So that the pliers don't go overboard, a 5 mm cord must tie to one handle and hold a 100 N snatch. The fitting folds away when not in use. Wet hands, salt water; 50,000 a year.

It turns on a 4.9 post, in a stack of tools, with 1.5 mm between washers. From that post, with the fitting stowed, x runs along the handle and y to its open side. The neighbours' backs reach y = 7.7, and a thumbnail must catch this piece above them near x = 18. Swung out by 180 degrees, it has to clear the handle's end, 7 from the post.

A 1 mm leaf spring from (16, -7.2) passes 6.4 from the post's axis, ends 3.8 beyond and may be lifted 0.5; it should hold the piece in both positions. A 2.5 pin at (10.5, -3.3) stops it when stowed.

The cord sets the eye: 6.4 across for 5 mm. A 2 mm wall round it makes the ring 10.4 across. Under the snatch the wall bends with about 0.32 × 100 × 4.2 N mm on a section modulus of 0.65 mm³, so 210 MPa. Blanked 420 stainless, 1.5 thick and hardened to 46 HRC, carries that easily, and the hardness is there for the cam.

The eye's centre is 18.3 from the post, so with the ring swung out the whole eye is clear of the handle. Both its rims have 0.5 chamfers, which keep sharp edges off the cord.

Stowed, the ring rests 12 degrees proud. That lifts its rim to y = 9.0, 1.3 above the neighbours, where the nail finds it. The kick and the shut flat are turned by the same angle.

The cam is 6.9 in radius between flats at 6.4. A 1.5 shoulder stops the ring against the leaf's end.

CAD program (FreeCAD, mm):

```python
"""Lanyard ring. Both rims of the eye are broken, so that they don't cut a cord."""

import math
import FreeCAD as App
import Part
from FreeCAD import Vector

BORE_D = 5
PIVOTS = 86
SHEET = 1
BEND_R = 1.5
LEAF_PAST = 3.8
LEAF_ROOT = 70
PIN_D = 2.5
REST_ARM, REST_RISE = 10.5, 2.4  # the shut implements land on the rear pin, this far ahead of their post and above the bend
WEB, CAM = 8.2, 6.9
CAM_LIFT, SHOULDER, KICK, BASE_RELIEF = 0.5, 1.5, 12.2, 0.4
THIN_T = 1.5
EYE_X, EYE_D, RING_D = 18.3, 6.4, 10.4
RING_CHAMFER, RING_ARC = 0.5, 135
SHUT = 12  # shut, its rim stands above its neighbours
BLADE = [(6, 7, 1.5), (9, 2.5, 2.5), (EYE_X, 2.5), (EYE_X, -2.5)]
Z = Vector(0, 0, 1)


def turned(corners, angle):
    c, s = math.cos(math.radians(angle)), math.sin(math.radians(angle))
    return [(x * c - y * s, x * s + y * c, *radius) for x, y, *radius in corners]


def leaf():
    """The leaf's length from its root to the cam, its slope where it lies on the cam, and how far it drops onto a flat."""
    run, rise = PIVOTS - LEAF_ROOT, WEB - SHEET
    length = math.sqrt(run**2 + rise**2 - CAM**2)
    slope = math.degrees(math.atan2(rise, run) - math.atan2(CAM, length))
    return length, slope, math.degrees(CAM_LIFT / length)


def make_blank():
    """The implement in the flat. Its base has a cam between two flats, a shoulder for the leaf's end and a kick for the rear pin.
    The flat that shuts it is relieved, so that the leaf bears on its corner and keeps the kick on the pin"""
    _, slope, drop = leaf()
    flat, lean = CAM - CAM_LIFT, -slope - drop
    arm = math.sqrt(CAM**2 - flat**2)
    seat = SHEET + BEND_R - WEB + REST_RISE + PIN_D / 2
    corners = [
        *turned([(-arm, flat), (LEAF_PAST, flat), (LEAF_PAST, flat + SHOULDER)], lean),
        *BLADE,
        *turned([(KICK, seat, 0.8), (REST_ARM - 2, seat, 1.5)], -SHUT),
        *turned([(arm + 1, BASE_RELIEF - flat, 3), (-arm, -flat)], lean - SHUT),
    ]
    cam_middle = turned([(-CAM, 0)], lean - SHUT / 2)[0]

    points = [Vector(x, y, 0) for x, y, *_ in corners]
    edges = [Part.LineSegment(a, b).toShape() for a, b in zip(points, points[1:])]
    edges.append(Part.Arc(points[-1], Vector(*cam_middle, 0), points[0]).toShape())
    blank = Part.Face(Part.Wire(edges)).extrude(Z * THIN_T)

    for x, y, *radius in corners:
        if radius:
            middle = Vector(x, y, THIN_T / 2)
            edge = min(blank.Edges, key=lambda e: e.CenterOfMass.distanceToPoint(middle))
            blank = blank.makeFillet(radius[0], [edge])
    return blank


eye_centre = Vector(EYE_X, 0, 0)
# The rim's seam is turned into the stem, so that its outer face stays whole
rim = Part.makeCylinder(RING_D / 2, THIN_T, eye_centre).rotated(eye_centre, Z, 180)
eye = Part.makeCylinder(EYE_D / 2, THIN_T, eye_centre)
bore = Part.makeCylinder(BORE_D / 2, THIN_T)

ring = make_blank().fuse(rim).removeSplitter().cut(eye).cut(bore)
eye_rims = [
    e for e in ring.Edges
    if isinstance(e.Curve, Part.Circle)
    and abs(e.Curve.Radius - EYE_D / 2) < 1e-6
    and abs(e.Curve.Center.x - EYE_X) < 1e-6
]
ring = ring.makeChamfer(RING_CHAMFER, eye_rims)

# The outer rim is broken only where it stands clear of the stem
r, c = RING_D / 2, RING_CHAMFER
for section in (
    [(r - 2 * c, -c), (r + 2 * c, -c), (r, c)],
    [(r - 2 * c, THIN_T + c), (r + 2 * c, THIN_T + c), (r, THIN_T - c)],
):
    points = [Vector(EYE_X + x, 0, z) for x, z in section]
    face = Part.Face(Part.makePolygon(points + points[:1]))
    rim_cut = face.rotated(eye_centre, Z, -RING_ARC).revolve(eye_centre, Z, 2 * RING_ARC)
    ring = ring.cut(rim_cut)

result = ring
Part.show(result)
```
